This part joins a prosthetic hand's turning stud to the forearm socket. The datum is its hand-side face; depths run toward the elbow.

- Socket: 46 mm across at its front face, at depth 7; bore 40 mm, from there to 17.5. Three M3 screws enter radially at depth 13, at 45°, 135° and 225°.
- Stud: a 36 mm flange whose rear face lies at depth 8, and a 12 mm shank in a plain bush, 14 mm outside and 9 mm long, with a 20 mm flange at the elbow end.
- A rubber friction washer, 36.5 × 1 mm, behind the stud's flange.
- A 4 mm stop pin on the stud, at 10.5 mm radius, reaching depth 12.5. It must travel 180°, centred on 0°.

Leaning on the hand brings 14 N m of bending, and the pin brings 5 N m of twist. Expect sweat. Make 30 a year.

Bending of 14 N m, a running bush and a hard stop call for metal. I turn the ring from 6061-T6, mill the slot, tap the radial holes in a jig, and anodise it against sweat. Spigot and bush seat are cut in one chucking, so that the hand turns true to the socket.

A 46 mm collar continues the socket's outline. Behind it, a 39.8 mm spigot enters the 40 mm bore by 10 mm, so the bending is carried by this fit as well as by the screws.

A 37 mm recess, 9 mm deep, takes the stud's flange and the friction washer. The web behind it is 8 mm thick and holds the bush.

The pin runs in a slot 4.4 mm wide and 4 mm deep, which leaves 4 mm of web. Its ends stop the pin at exactly ±90°. There 5 N m becomes 476 N, about 34 MPa on the slot's wall.

The model, in OpenSCAD:

```openscad
// Wrist ring.

$fn = 96;
eps = 0.01;

RING_D = 46;
RING_L = 7;
RING_RECESS = 37;
RING_WEB = 9;
RING_END = 17;
SPIGOT_D = 40;
BUSH_D = 14;
WRIST_RANGE = 90;
WRIST_STOP_R = 10.5;
WRIST_STOP_D = 4;
WRIST_SLOT_W = 4.4;
WRIST_SLOT_DEPTH = 4;
HANDSHAKE = 90;  // the middle of the wrist's range: it turns from palm up, through thumb up, to palm down
RING_SCREW_AT = 13;
RING_SCREW_ANGLES = [45, 135, 225];

RING_FIT = SPIGOT_D - 0.2;
RING_EDGE = 1;
RING_PROFILE = [
    [RING_RECESS / 2 + 0.5, 0],
    [RING_D / 2 - RING_EDGE, 0],
    [RING_D / 2, RING_EDGE],
    [RING_D / 2, RING_L],
    [RING_FIT / 2, RING_L],
    [RING_FIT / 2, RING_END - 0.8],
    [RING_FIT / 2 - 0.8, RING_END],
    [BUSH_D / 2 + 0.5, RING_END],
    [BUSH_D / 2, RING_END - 0.5],
    [BUSH_D / 2, RING_WEB],
    [RING_RECESS / 2, RING_WEB],
    [RING_RECESS / 2, 0.5]
];
WRIST_SLOT_HALF = WRIST_RANGE - (WRIST_SLOT_W - WRIST_STOP_D) / 2 / WRIST_STOP_R * 180 / PI;
WRIST_SLOT_ENDS = [for (side = [-1, 1]) HANDSHAKE - 90 + side * WRIST_SLOT_HALF];  // from X; with the palm up the pin stands at -90
RING_TAP_DEPTH = 5.6;
RING_HOLE_DEPTH = 6.3;

// Points along an arc, without its last one.
function arc(centre, r, from, to, n = 48) =
    [for (i = [0:n - 1]) let (a = from + (to - from) * i / n) centre + r * [cos(a), sin(a)]];

// A slot of width w with round ends, along an arc of radius r about the origin.
module slot_arc(r, from, to, w) {
    polygon(concat(
        arc([0, 0], r + w / 2, from, to),
        arc(r * [cos(to), sin(to)], w / 2, to, to + 180),
        arc([0, 0], r - w / 2, to, from),
        arc(r * [cos(from), sin(from)], w / 2, from + 180, from + 360)
    ));
}

// Holes from the spigot's skin towards the axis.
module bore(d, depth) {
    for (a = RING_SCREW_ANGLES)
        rotate([0, 0, a])
            translate([RING_FIT / 2 - depth, 0, RING_SCREW_AT])
                rotate([0, 90, 0])
                    cylinder(d = d, h = depth + eps);
}

difference() {
    rotate_extrude()
        polygon(RING_PROFILE);

    // the stop pin's slot keeps the leads from winding up
    translate([0, 0, RING_WEB - eps])
        linear_extrude(height = WRIST_SLOT_DEPTH + eps)
            slot_arc(WRIST_STOP_R, WRIST_SLOT_ENDS[0], WRIST_SLOT_ENDS[1], WRIST_SLOT_W);

    bore(3, RING_TAP_DEPTH);
    bore(2.5, RING_HOLE_DEPTH);
}
```
